- Chassis of a pool-cleaning robot; 20,000 a year. Chlorinated water, sun. Lifted full: 270 N.
- Datum, mm: x travel, y across, z from pool floor.
- Wheels: bore 28.3, narrowing outward 0.6°, at x ±116, z 90, |y| 147.7–185.5; each kept by a 4.2 screw.
- Gear pins, 6 mm, each side: (x 0, z 64), (±35.5, 34), inner ends |y| 140.5. Pinion hub 13.6 at (0, 100). Cover screws, 2.9, |y| 160, seen from outside: (−21, 176.5), (7, 176.5).
- Brush: radius 30 about x 0, z 28; its neck, radius 15 (15.5 over its ribs), runs out through both sides to its gears.
- Motor unit: 4.2 screws at (±49, ±129), seat z 118.7.
- Baskets 75 × 228 at x ±111, underside z 30, inlet socket 33.6 × 145.6.
- Foam blocks 15 × 80 × 180 at x ±48.
- Drain flaps, four, under the floor: 3.4 studs at (±97, ±93), (±125, ±93).
- Top: rim 375 × 376, seam z 190.5 mid-length, 207 at ends; 4.2 screws at (±60, ±173), (±118, ±173), (±160, ±161).
- Must drain when lifted and trap no air.

One piece has to hold wheels, gears and motor unit in line, so I mould it in ASA, which stands sun and pool water. A slide on each side forms the stub axles and the pin holes in one go.

The outer sides are flat for the gears. Their draft is all inside, so the wall goes from 3.8 mm at the floor to about 2.5 under the flange. The stubs are hollow, with walls of 3.1 mm at the root and 2.3 at the tip. A quarter of 270 N, 33 mm out, bends their root by only 1.6 MPa.

The floor lies at z 24. An arch of radius 31 clears the brush by 1 mm and has bleed holes along its crown. Each intake, 28 × 140, has a lip down to z 17 and a collar up to z 39 that locates the basket. Four barred drains let the water out. The motor unit stands on hollow posts with bleed holes, and low ribs hold the foam.

The model, in build123d:

```python
"""Tub."""

from math import acos, atan2, cos, hypot, radians, sin, sqrt, tan
from build123d import *

WALL = 2.5
DRAFT, FIT_DRAFT = 1.0, 0.6
PILOT = 3.35
BOSS = 8.4
SMALL_PILOT = 2.3
SMALL_BOSS = 6.4
WHEEL_X, WHEEL_R = 116, 90
GEAR_Y = 148
STUB_D, STUB_END, STUB_BOSS_END = 28, 37.8, 18
MODULE = 2
SMALL_TEETH, WHEEL_TEETH = 18, 80
PIN_D = 6
PIN_BOSS = 10.4
PINION_HUB_D = 13.6
PIN_PRESS = PIN_D - 0.06
IDLER_PIN_Z = -7.5
BRUSH_Z = 28
STEP, REACH = MODULE * SMALL_TEETH, MODULE * (SMALL_TEETH + WHEEL_TEETH) / 2
SPAN = hypot(WHEEL_X, WHEEL_R - BRUSH_Z)
IDLER_ANGLE = atan2(WHEEL_R - BRUSH_Z, WHEEL_X) - acos((STEP**2 + SPAN**2 - REACH**2) / (2 * STEP * SPAN))
IDLER_X, IDLER_Z = STEP * cos(IDLER_ANGLE), BRUSH_Z + STEP * sin(IDLER_ANGLE)
IDLERS = [(0, BRUSH_Z + STEP), (-IDLER_X, IDLER_Z), (IDLER_X, IDLER_Z)]
DRIVE_Z = BRUSH_Z + 2 * STEP
CORE_R = 15
TUB_WALL, FLOOR_Z, SIDE_Y = 3, 24, 147.5
SIDE_LOW, SIDE_HIGH = 143.7, 145.3  # inside of the side wall, at the floor and at the top
TUB_END = [(158, FLOOR_Z), (176.5, 150), (183.5, 175), (184.2, 215)]  # x, z of the end wall
TUB_CORNER = [(135.5, FLOOR_Z), (181.3, 215)]  # x, z where the corner facet leaves the side
TUNNEL_R = 31  # over the brushes
INTAKE_X, INTAKE, COLLAR_TOP, INTAKE_LIP = 111, (28, 140), 39, 17
DRAIN_Y, DRAIN, DRAIN_STUDS = 112, (44, 24), [(-14, -19), (14, -19)]
STUD_D = 3.4
VENT_AT, WELL_END = (127.5, 186), [(129.3, 193.6), (140.8, 175.5)]  # air vent, and the slanted end of a wheel well
BLEED, TUNNEL_BLEEDS = 3, (-100, 0, 100)  # every pocket has such a hole at its top, so that it floods as the robot is set in
POST_D, POST_BLEED = 20, (1.6, 5.3)  # under the motor unit; its bleed hole, and how far out that lies
TRIM_X, TRIM_FLOAT, TRIM_RIB_Y = 48, (15, 80, 180), 55  # a foam block on edge at each side of the motor unit
RIM_X, RIM_Y, RIM_CORNER = 187.6, 188, 50
SEAM, LIP, SAG_R = (187.2, 6), (177.2, 7), 600  # height of the vee's point, and its slope in degrees
DECK_SCREWS = [(sx * 60, sy * 173) for sx in (-1, 1) for sy in (-1, 1)]
END_SCREWS = [(x, sy * y) for x, y in ((118, 173), (160, 161)) for sy in (-1, 1)]
BOSS_RISE = 12  # of the tub's bosses over the seam
FLANK = (8.6, 11)
COVER_SCREWS = [(-21, 176.5), (7, 176.5)]
COVER_SEAT = 12
UNIT_FLOOR = 65
UNIT_SPLIT = 123
UNIT_FLANGE = 4.3
UNIT_FEET = [(sx * 49, sy * 129) for sx in (-1, 1) for sy in (-1, 1)]
BASKET = (75, 228)
BASKET_Z = 32
BASKET_WALL = 2
BASKET_DRAFT = 0.75
SIDES = [Location(), Rot(0, 0, 180)]
RIGHT = Location(Plane.XZ.offset(GEAR_Y))


def outline(points):
    """A flat face through corners (x, y), or (x, y, radius) where they are rounded."""
    area = sum(a[0] * b[1] - b[0] * a[1] for a, b in zip(points, points[1:] + points[:1]))
    face = Face(Wire.make_polygon([p[:2] for p in (points if area > 0 else points[::-1])]))
    for x, y, radius in (p for p in points if len(p) == 3):
        face = face.fillet_2d(radius, [face.vertices().sort_by_distance((x, y, 0))[0]])
    return face


def section(points):
    """The same, upright in the XZ plane."""
    return Plane.XZ * outline(points)


def both_ways(points):
    """Half an outline, and its mirror image about x = 0."""
    return points + [(-p[0], *p[1:]) for p in points[::-1] if p[0]]


def oblong(length, width, radius=0, at=(0, 0)):
    corners = [(at[0] + sx * length / 2, at[1] + sy * width / 2) for sx, sy in ((1, 1), (-1, 1), (-1, -1), (1, -1))]
    return outline([(*c, radius) if radius else c for c in corners])


def prism(face, z0, z1, draft=DRAFT):
    """The face at z0, drawn up or down to z1; it narrows by the draft."""
    way = (0, 0, abs(z1 - z0))
    solid = Solid.extrude_taper(face, way, draft) if draft else Solid.extrude(face, way)
    return Pos(0, 0, z0) * (solid if z1 > z0 else solid.mirror(Plane.XY))


def cone(d, z0, z1, at=(0, 0), draft=FIT_DRAFT):
    """A round of d at z0 that narrows toward z1; with a negative draft it widens."""
    height, plane = abs(z1 - z0), Plane((*at, z0), x_dir=(1, 0, 0), z_dir=(0, 0, z1 - z0))
    return Solid.make_cone(d / 2, d / 2 - height * tan(radians(draft)), height, plane) if draft else Solid.make_cylinder(d / 2, height, plane)


def rod(d, z0, z1, at=(0, 0)):
    return cone(d, z0, z1, at, 0)


def sag_z(curve, x):
    """Height of the seam or the lip at x."""
    point, slope = curve[0], radians(curve[1])
    return point + abs(x) * tan(slope) if abs(x) > SAG_R * sin(slope) else point + SAG_R / cos(slope) - sqrt(SAG_R**2 - x * x)


def under_sag(curve, lift=0.0, reach=260):
    """The side view of all that lies under the seam or the lip."""
    point, end = curve[0] + lift, sag_z(curve, reach) + lift
    return outline([(reach, -60), (reach, end), (0, point, SAG_R), (-reach, end), (-reach, -60)])


def under_seam(lift=0.0):
    return Solid.extrude(Plane.XZ.offset(-260) * under_sag(SEAM, lift), (0, -520, 0))


def under_flange(lift=0.0):
    """The tub's flange rises outward by the draft of the side cores."""
    rise = tan(radians(BASKET_DRAFT))
    middle = Plane.XZ * under_sag(LIP, lift - RIM_Y * rise)
    return Solid.extrude(middle, (0, 260, 260 * rise)).fuse(Solid.extrude(middle, (0, -260, 260 * rise)))


def tub_body(wall, low, high):
    """The tub under its flange, less a wall; low and high are its half widths."""
    (x0, z0), *rows = TUB_END
    with BuildPart() as body:
        extrude(section(both_ways([(x0 - wall * 0.9, z0 + wall, 8 - wall), *[(x - wall, z) for x, z in rows]])), 200, both=True)
        extrude(Plane.YZ * outline(both_ways([(low, z0 - 1), (high, rows[-1][1] + 1)])), 200, both=True, mode=Mode.INTERSECT)
        (xa, za), (xb, zb) = TUB_CORNER
        normal = Vector(-0.38, 1, 0).cross(Vector(xb - xa, 0, zb - za)).normalized()
        for sx, sy in ((1, 1), (1, -1), (-1, 1), (-1, -1)):
            out = Vector(sx * normal.X, sy * normal.Y, normal.Z)
            split(bisect_by=Plane(Vector(sx * xa, sy * SIDE_Y, za) - out * wall, z_dir=out), keep=Keep.BOTTOM)
    return body.part


def tub_tray(wall):
    """The flange with its lip, less a wall."""
    return prism(oblong(2 * (RIM_X - 0.9 - wall), 2 * (RIM_Y + 0.3 - wall), RIM_CORNER - wall), 212, 172) - under_flange(wall * 1.1)


def tunnel(radius, half):
    """The arch over the brushes."""
    flare = radians(6)
    with BuildPart() as arch:
        with BuildSketch(Plane.XZ):
            with BuildLine():
                x, z = radius * cos(flare), BRUSH_Z + radius * sin(flare)
                ThreePointArc((x, z), (0, BRUSH_Z + radius), (-x, z))
                Polyline((x, z), (x + z * tan(flare), 0), (-x - z * tan(flare), 0), (-x, z))
            make_face()
        extrude(amount=half + 2, both=True)
        add(prism(oblong(100, 2 * half), 0, 70, BASKET_DRAFT), mode=Mode.INTERSECT)
    return arch.part


def boss_top(x):
    return round(sag_z(SEAM, x) + BOSS_RISE, 1)


POST_TOP = UNIT_SPLIT - UNIT_FLANGE
TOP_SCREWS = DECK_SCREWS + [(s * x, s * y) for s in (1, -1) for x, y in END_SCREWS]
DRAINS = [side * Pos(x, DRAIN_Y, FLOOR_Z) for side in SIDES for x in (-INTAKE_X, INTAKE_X)]


def intake(wall, z0, z1):
    return prism(oblong(INTAKE[0] + 2 * wall, INTAKE[1] + 2 * wall, 5 + wall, (INTAKE_X, 0)), z0, z1, FIT_DRAFT)


def tub_side_fittings():
    """Stub axles, bosses for the gear cover and the ribs that end the wheel wells."""
    root = SIDE_Y - GEAR_Y
    with BuildPart() as fittings:
        for sx in (-1, 1):
            at = (sx * WHEEL_X, WHEEL_R)
            add(cone(STUB_D, root, STUB_END, at))
            add(cone(STUB_D - 5.4, STUB_END, root, at), mode=Mode.SUBTRACT)
            add(prism(oblong(4.3, 8, 0, (at[0], WHEEL_R + 12.5)), STUB_END + 0.1, STUB_END - 3.2), mode=Mode.SUBTRACT)  # keys the retainer
            add(cone(BOSS, STUB_BOSS_END, root, at, -FIT_DRAFT))
            add(cone(PILOT + 0.15, STUB_BOSS_END, root, at), mode=Mode.SUBTRACT)
            (xa, ya), (xb, yb) = WELL_END
            add(prism(outline([(sx * x, y) for x, y in ((xa, ya), (xb, yb), (xb + 2, yb + 1.3), (xa + 2.6, ya + 0.5))]), root, FLANK[1]))
        add([cone(SMALL_BOSS, COVER_SEAT, root, at, -FIT_DRAFT) for at in COVER_SCREWS])
        add([cone(SMALL_PILOT + 0.1, COVER_SEAT, root + 1, at) for at in COVER_SCREWS], mode=Mode.SUBTRACT)
    return fittings.part


def vents(z0, z1):
    return [Pos(sx * VENT_AT[0], VENT_AT[1]) * Rot(0, 0, sx * 20) * prism(oblong(2.6, 4.6, 1.1), z0, z1, FIT_DRAFT) for sx in (-1, 1)]


def tub_side_holes():
    pins = [hole for at in IDLERS for hole in (rod(PIN_PRESS, 0, IDLER_PIN_Z, at), cone(PIN_D + 1.2, 0, -1.1, at, 30))]
    return [cone(PINION_HUB_D + 1.2, 0, -7, (0, DRIVE_Z)), *pins, *vents(0, -7)]


def pin_pad(x, z):
    """Inside the side wall, it takes an idler's pin; it runs down to the floor or the tunnel."""
    depth = -IDLER_PIN_Z + 0.5
    with BuildPart() as pad:
        add(prism(oblong(PIN_BOSS, depth, 0, (x, SIDE_Y - 1.5 - depth / 2)), z + PIN_BOSS / 2, max(z - 12, FLOOR_Z + 1), -FIT_DRAFT))
        fillet(pad.faces().sort_by(Axis.Z)[-1].edges().filter_by(Axis.Y), PIN_BOSS / 2 - 0.6)
    return pad.part


def trim_ribs():
    """They hold a trim float on both sides and at its ends."""
    (thick, _, length), low = TRIM_FLOAT, FLOOR_Z + 1
    ribs = [prism(oblong(9, 2, 0, (TRIM_X + s * (thick / 2 + 4.4), y)), low, top, FIT_DRAFT) for s, top in ((-1, 42), (1, 60)) for y in (-TRIM_RIB_Y, TRIM_RIB_Y)]
    return ribs + [prism(oblong(2, 9, 0, (TRIM_X, s * (length / 2 + 4.4))), low, 48, FIT_DRAFT) for s in (-1, 1)]


with BuildPart() as tub:
    add([tub_body(0, SIDE_Y, SIDE_Y), tub_tray(0)])
    add(tub_body(TUB_WALL, SIDE_LOW, SIDE_HIGH) - tunnel(TUNNEL_R + TUB_WALL, 160), mode=Mode.SUBTRACT)
    add(tub_tray(WALL), mode=Mode.SUBTRACT)
    add(under_seam(), mode=Mode.INTERSECT)
    add([side * piece for side in SIDES for piece in trim_ribs() + [pin_pad(*at) for at in IDLERS]])
    add(tunnel(TUNNEL_R, SIDE_Y - 2.6), mode=Mode.SUBTRACT)
    add(tunnel(CORE_R + 1.3, 160), mode=Mode.SUBTRACT)
    add([cone(BLEED, BRUSH_Z + TUNNEL_R - 1, UNIT_FLOOR, (0, y)) for y in TUNNEL_BLEEDS], mode=Mode.SUBTRACT)
    # Intakes: a lip toward the pool floor, and a collar that locates the basket
    for side in SIDES:
        add([side * intake(WALL, FLOOR_Z + 1, COLLAR_TOP), side * intake(WALL, FLOOR_Z + 1, INTAKE_LIP)])
        add(side * intake(0.1, INTAKE_LIP, COLLAR_TOP), mode=Mode.SUBTRACT)
        add([side * prism(oblong(BASKET[0] - 10, 2, 0, (INTAKE_X, y)), FLOOR_Z + 1, BASKET_Z - BASKET_WALL) for y in (-84, 84)])
    # Drains with three bars, and holes for their flaps' studs
    for place in DRAINS:
        with BuildSketch(place):
            SlotOverall(*DRAIN)
            with GridLocations(11, 0, 3, 1):
                Rectangle(2.2, 30, mode=Mode.SUBTRACT)
        extrude(amount=TUB_WALL, mode=Mode.SUBTRACT)
        add([place * cone(STUD_D + 0.1, 0, TUB_WALL, at) for at in DRAIN_STUDS], mode=Mode.SUBTRACT)
    # Hollow posts for the motor unit
    add([cone(POST_D, FLOOR_Z + 1, POST_TOP - 15, at, DRAFT) for at in UNIT_FEET] + [cone(BOSS, POST_TOP, POST_TOP - 16, at, -FIT_DRAFT) for at in UNIT_FEET])
    add([cone(POST_D - 2 * WALL, FLOOR_Z, POST_TOP - 18, at, DRAFT) for at in UNIT_FEET] + [cone(PILOT + 0.15, POST_TOP, POST_TOP - 15, at) for at in UNIT_FEET], mode=Mode.SUBTRACT)
    add([rod(POST_BLEED[0], POST_TOP - 19, POST_TOP - 14, (x + POST_BLEED[1], y)) for x, y in UNIT_FEET], mode=Mode.SUBTRACT)
    # Bosses for deck and rim ends
    add([cone(BOSS, boss_top(x), sag_z(LIP, x) + 1.2, (x, y), -FIT_DRAFT) for x, y in TOP_SCREWS])
    add([cone(PILOT + 0.15, boss_top(x), sag_z(LIP, x) + 2.6, (x, y)) for x, y in TOP_SCREWS], mode=Mode.SUBTRACT)
    for side in SIDES:
        add(side * RIGHT * tub_side_fittings())
        add([side * RIGHT * hole for hole in tub_side_holes()], mode=Mode.SUBTRACT)

result = tub.part
```
